Between the back of a server's system board and the steel plate that backs up each processor socket, something must keep the metal off the soldered vias and hold the plate in place until the heat sink is screwed on. Measured from the socket's centre, the plate is 118 x 79 with 5 mm corners and a central 30 x 20 window, and four posts of 7.1 diameter at (±51.5, ±29) pass from it through 7.5 holes in the board. The sink's springs then press plate and board together with about 870 N for years in a warm enclosure; two sockets a server make 40,000 a year.

The part is an insulator under steady pressure, so it should be thin and should not creep. I use polycarbonate film, flame rated V0 and 0.25 thick, with adhesive on both faces. It bonds the plate to the board before the sink arrives.

The pressure is low: 870 N over roughly 8,500 mm² is 0.1 MPa.

The film reaches 1 beyond the steel all round, at 120 x 81, and 1 into the window, which it leaves open at 28 x 18. A plate edge or burr therefore never meets bare board, even if the film is laid slightly off. Four holes of 7.3 clear the posts by 0.1 a side, and the posts centre the film as it goes on.

The outline is flat with wide webs, so a matched punch and die cuts it in one stroke. It holds the holes to about ±0.05, within the 0.1 a side at the posts; a steel-rule die, good to about ±0.25, would leave films that bind on the posts and buckle. At 40,000 a year the dearer tool pays.

The part in FreeCAD (millimetres):

```python
"""Backplate film."""

import FreeCAD as App
import Part
from FreeCAD import Vector

M4_POST = 7.1
FILM = 0.25
SINK_BASE = (118, 79, 4.7)
SINK_SCREW = (51.5, 29)
CORNERS = [(1, 1), (-1, 1), (1, -1), (-1, -1)]
SINK_SCREWS = [(u * SINK_SCREW[0], v * SINK_SCREW[1]) for u, v in CORNERS]


def rounded_plate(length, width, radius, thickness):
    box = Part.makeBox(
        length, width, thickness, Vector(-length / 2, -width / 2, -thickness)
    )
    upright = [e for e in box.Edges if abs(e.tangentAt(e.FirstParameter).z) > 0.9]
    return box.makeFillet(radius, upright)


t = FILM
margin = 1

window = rounded_plate(30 - 2 * margin, 20 - 2 * margin, 3, t)

holes = [
    Part.makeCylinder((M4_POST + margin / 5) / 2, t + 2, Vector(x, y, -t - 1))
    for x, y in SINK_SCREWS
]

plate = rounded_plate(SINK_BASE[0] + 2 * margin, SINK_BASE[1] + 2 * margin, 5, t)
plate = plate.cut([window] + holes)

result = plate
Part.show(result)
```
